Air cylinder body, 2,000 a year. Datum: front face, centre line, mounting face.
- Two pistons with 16 mm seals run 12.5 mm up, 24 mm either side. 10 bar, proof 15.
- Each bore end takes a cover: head 16.9 x 4.8 mm, its shoulder 2 mm in, then a 15.95 mm body to 30.5 mm and a 13 mm cushion to 37 mm. A 17 mm lugless snap ring (groove 17.8 x 1.1) holds it. The rear cushion's face is at 139 mm.
- One M5 port per direction feeds both bores; no piston seal may touch a port's edge. An M5 x 4 set screw, glued in 0.2 mm under the face, plugs any port left unused.
- Mounting at 42.5, 71.5 and 100.5 mm: M6 from above or M8 from below. Both sides: M4 on 139 x 18 mm, from 18.5 mm back and 3.5 mm up.
- Standard 8 mm T-slot switches underneath.
- An M6 x 25 stop screw enters the front, central, at piston height.
- Room: 80 wide, 32 high.

The bores and switch slots run the full length, so I extrude the section in 6063-T6, 72 x 26 mm, and saw it to 176 mm. That length puts the rear cushion's face at 139 mm.

The bores are trued, honed and anodised. Each mouth is 17 mm wide for the cover's head, ends in a 30 degree cone that seals can pass, and has a notch for prying out the snap ring.

The ports sit 33 mm from each end, beside the cushions. Each is tapped through the side wall and runs on as a 4.2 mm drilling into the far bore. Around it the bore widens to 17 mm over 6 mm, with 30 degree ramps, so a passing seal clears the drilled edge. A second M5 port from below meets each drilling.

The 32 mm web between the bores holds the mounting holes and stop thread. The side threads have 5 mm of full thread, because the bore lies behind them.

CAD program (build123d, mm):

```python
"""Housing."""

import math
from build123d import *

BORE = 16
PITCH = {4: 0.7, 5: 0.8, 6: 1, 8: 1.25}  # ISO metric coarse
TAP_DRILL = {4: 3.3, 5: 4.2, 6: 5, 8: 6.8}
SINK_D = {4: 5.3, 5: 5.6, 6: 7, 8: 8.6}  # countersink at a thread's mouth
TAP_LEAD, TAP_CLEAR = 1.5, 1.5  # pitches: a bottoming tap of form E runs on past the full thread, and the drill past the tap
DRILL_POINT = 118
EDGE = 0.3  # broken edges and lead-ins
SEAL_LEAD = 30  # slope of the cones that seals pass, degrees
HOUSING_L, HOUSING_W, HOUSING_H = 176, 72, 26
PROFILE_R = 0.5
AXIS_Z = 12.5
ROD_PITCH = 48
ROD_YS = (-ROD_PITCH / 2, ROD_PITCH / 2)
SLOT_PITCH, SLOT_W = 23, 9.6  # two slots in the top and two in the underside; their width at the floor
SLOT_FLOOR = 6  # above and below the rod axes
SLOT_MOUTH, SLOT_LIP, SLOT_SLOPE = 8, 1.2, 1.4  # top slots, for cables or a switch in a holder: width at the lips, heights of the lip and of the slope behind it
T_SLOT_NECK, T_SLOT_W = 5.3, 6.6  # those of the underside narrow to the standard T-slot 8, in which switches of the SME-8 and SMT-8 class clamp
T_SLOT_ROOM, T_SLOT_SLOPE = 4.4, 0.4  # heights of the switch's room and of the slope that it clamps under
MOUTH_D = 17
MOUTH_DEPTH = 7
RING_X, RING_GROOVE_D, RING_GROOVE_W = 1, 17.8, 1.1  # groove for snap ring SB 17
NOTCH_D, NOTCH_UP, NOTCH_DEPTH = 4, 9.5, 2.5  # to pry the snap ring out
MOUNT_FIRST, MOUNT_PITCH, MOUNT_COUNT = 42.5, 29, 3
MOUNT_XS = [MOUNT_FIRST + k * MOUNT_PITCH for k in range(MOUNT_COUNT)]
MOUNT_CBORE_D = 11  # for socket screws ISO 4762 M6
MOUNT_CBORE_DEPTH = 6.8
MOUNT_M, MOUNT_FULL = 8, 14  # the same holes are tapped from below, with this much full thread
MOUNT_THREAD = MOUNT_FULL + TAP_LEAD * PITCH[MOUNT_M]
SIDE_END, SIDE_PITCH = 18.5, 18  # side mounting threads
SIDE_M, SIDE_FULL = 4, 5  # for screws at 2.5 N m, 3.7 kN; the full thread bears 5.9 kN
SIDE_THREAD = SIDE_FULL + TAP_LEAD * PITCH[SIDE_M]
SIDE_DRILL = SIDE_THREAD + TAP_CLEAR * PITCH[SIDE_M]
SIDE_HOLES = [(x, AXIS_Z + up * SIDE_PITCH / 2) for x in (SIDE_END, HOUSING_L - SIDE_END) for up in (-1, 1)]
PORT_M, PORT_END = 5, 33  # air ports in the +y side and the underside, for push-in fittings with the 4 mm M5 stud of ISO 16030
PORT_XS = (PORT_END, HOUSING_L - PORT_END)
RELIEF_D, RELIEF_W = 17, 6  # ports and cross drillings open into a recess of the bore, so that no piston seal touches their edges
PORT_WALL = (HOUSING_W - ROD_PITCH - RELIEF_D) / 2  # the side ports are tapped right through it
UNDER_DRILL = AXIS_Z - 1  # ends in the cross drilling
CROSS_DEPTH = (HOUSING_W + ROD_PITCH - BORE) / 2 + 0.5  # through the bore beside the port and the web into the far bore
PLUG_L, PLUG_SUNK = 4, 0.2  # lies under the face in a side port too, 1.3 clear of the cushion
PLUG_THREAD = PLUG_SUNK + PLUG_L + TAP_LEAD * PITCH[PORT_M]  # underneath, the plug comes tight where the full thread ends
STOP_M = 6
STOP_THREAD, STOP_DRILL = 22, 25


def cone_length(step):
    """Length of a seal lead-in that changes the radius by step."""
    return step / math.tan(math.radians(SEAL_LEAD))


def point_length(d):
    """Length of a twist drill's point."""
    return d / 2 / math.tan(math.radians(DRILL_POINT / 2))


def half_section(*corners):
    """A face to revolve about z, from (diameter, z) corners."""
    with BuildSketch(Plane.XZ) as half:
        with BuildLine():
            Polyline(*[(d / 2, z) for d, z in corners], close=True)
        make_face()
    return half.sketch


def groove(inner_d, outer_d, z, width):
    return half_section((inner_d, z), (outer_d, z), (outer_d, z + width), (inner_d, z + width))


def tapped_hole(m, thread, drill):
    """The room of a countersunk, drilled and tapped hole that runs from z = 0 downward."""
    core = TAP_DRILL[m]
    with BuildPart(mode=Mode.PRIVATE) as hole:
        revolve(half_section((0, 0), (SINK_D[m], 0), (m, (m - SINK_D[m]) / 2), (m, -thread), (core, -thread), (core, -drill), (0, -drill - point_length(core))), Axis.Z)
    return hole.part


def housing_section():
    """The extruded outline with its four slots, in y and z."""
    lip, room = HOUSING_H - SLOT_LIP, AXIS_Z - SLOT_FLOOR - T_SLOT_ROOM
    top = [(SLOT_MOUTH / 2, HOUSING_H), (SLOT_MOUTH / 2, lip), (SLOT_W / 2, lip - SLOT_SLOPE), (SLOT_W / 2, AXIS_Z + SLOT_FLOOR)]
    under = [(T_SLOT_NECK / 2, 0), (T_SLOT_NECK / 2, room - T_SLOT_SLOPE), (T_SLOT_W / 2, room), (SLOT_W / 2, AXIS_Z - SLOT_FLOOR)]
    with BuildSketch(Plane.YZ) as section:
        Rectangle(HOUSING_W, HOUSING_H, align=(Align.CENTER, Align.MIN))
        for flank, up in ((top, 1), (under, -1)):
            with GridLocations(SLOT_PITCH, 0, 2, 1):
                Polygon(*[(-up * y, z) for y, z in flank], *[(up * y, z) for y, z in flank[::-1]], align=None, mode=Mode.SUBTRACT)
        fillet(section.vertices(), PROFILE_R)
    return section.sketch


def bore_mouth():
    """The room at one end of a bore, z inward: lead-in, snap ring groove, the cone that the cover stops on, and the recess at the port."""
    with BuildPart(mode=Mode.PRIVATE) as mouth:
        cone_end = MOUTH_DEPTH + cone_length((MOUTH_D - BORE) / 2)
        revolve(half_section((0, 0), (MOUTH_D + 2 * EDGE, 0), (MOUTH_D, EDGE), (MOUTH_D, MOUTH_DEPTH), (BORE, cone_end), (0, cone_end)), Axis.Z)
        revolve(groove(BORE, RING_GROOVE_D, RING_X, RING_GROOVE_W), Axis.Z)
        start, end, ramp = PORT_END - RELIEF_W / 2, PORT_END + RELIEF_W / 2, cone_length((RELIEF_D - BORE) / 2)
        revolve(half_section((0, cone_end), (BORE, cone_end), (BORE, start - ramp), (RELIEF_D, start), (RELIEF_D, end), (BORE, end + ramp), (0, end + ramp)), Axis.Z)
        with Locations((NOTCH_UP, 0)):
            Cylinder(NOTCH_D / 2, NOTCH_DEPTH, align=(Align.CENTER, Align.CENTER, Align.MIN))
    return mouth.part


mouth, side_hole = bore_mouth(), tapped_hole(SIDE_M, SIDE_THREAD, SIDE_DRILL)
stop_hole = tapped_hole(STOP_M, STOP_THREAD, STOP_DRILL)
mount_hole = tapped_hole(MOUNT_M, MOUNT_THREAD, HOUSING_H)
side_port = tapped_hole(PORT_M, PORT_WALL + 1, CROSS_DEPTH)
under_port = tapped_hole(PORT_M, PLUG_THREAD, UNDER_DRILL)
with BuildPart() as housing:
    # Extruded profile with broken end edges
    extrude(housing_section(), HOUSING_L)
    chamfer(housing.faces().filter_by(Axis.X).edges(), EDGE)
    # Cylinder bores, honed to Ra 0.4 as anodised, and a cover seat at each of their ends
    with BuildSketch(Plane.YZ):
        with Locations(*[(y, AXIS_Z) for y in ROD_YS]):
            Circle(BORE / 2)
    extrude(amount=HOUSING_L, mode=Mode.SUBTRACT)
    with Locations(*[Plane((x, y, AXIS_Z), (0, 0, 1), (inward, 0, 0)) for x, inward in ((0, 1), (HOUSING_L, -1)) for y in ROD_YS]):
        add(mouth, mode=Mode.SUBTRACT)
    # Stop screw thread
    with Locations(Plane((0, 0, AXIS_Z), z_dir=(-1, 0, 0))):
        add(stop_hole, mode=Mode.SUBTRACT)
    # Mounting holes in the web
    with Locations(*[Plane((x, 0, 0), z_dir=(0, 0, -1)) for x in MOUNT_XS]):
        add(mount_hole, mode=Mode.SUBTRACT)
    with Locations(*[(x, 0, HOUSING_H) for x in MOUNT_XS]):
        CounterSinkHole(MOUNT_CBORE_D / 2, MOUNT_CBORE_D / 2 + EDGE, MOUNT_CBORE_DEPTH, 90)
    # Side mounting threads
    with Locations(*[Plane((x, side * HOUSING_W / 2, z), z_dir=(0, side, 0)) for x, z in SIDE_HOLES for side in (-1, 1)]):
        add(side_hole, mode=Mode.SUBTRACT)
    # Each side port runs on as the cross drilling, which a plugged port meets from below
    with Locations(*[Plane((x, HOUSING_W / 2, AXIS_Z), z_dir=(0, 1, 0)) for x in PORT_XS]):
        add(side_port, mode=Mode.SUBTRACT)
    with Locations(*[Plane((x, 0, 0), z_dir=(0, 0, -1)) for x in PORT_XS]):
        add(under_port, mode=Mode.SUBTRACT)

result = housing.part
```
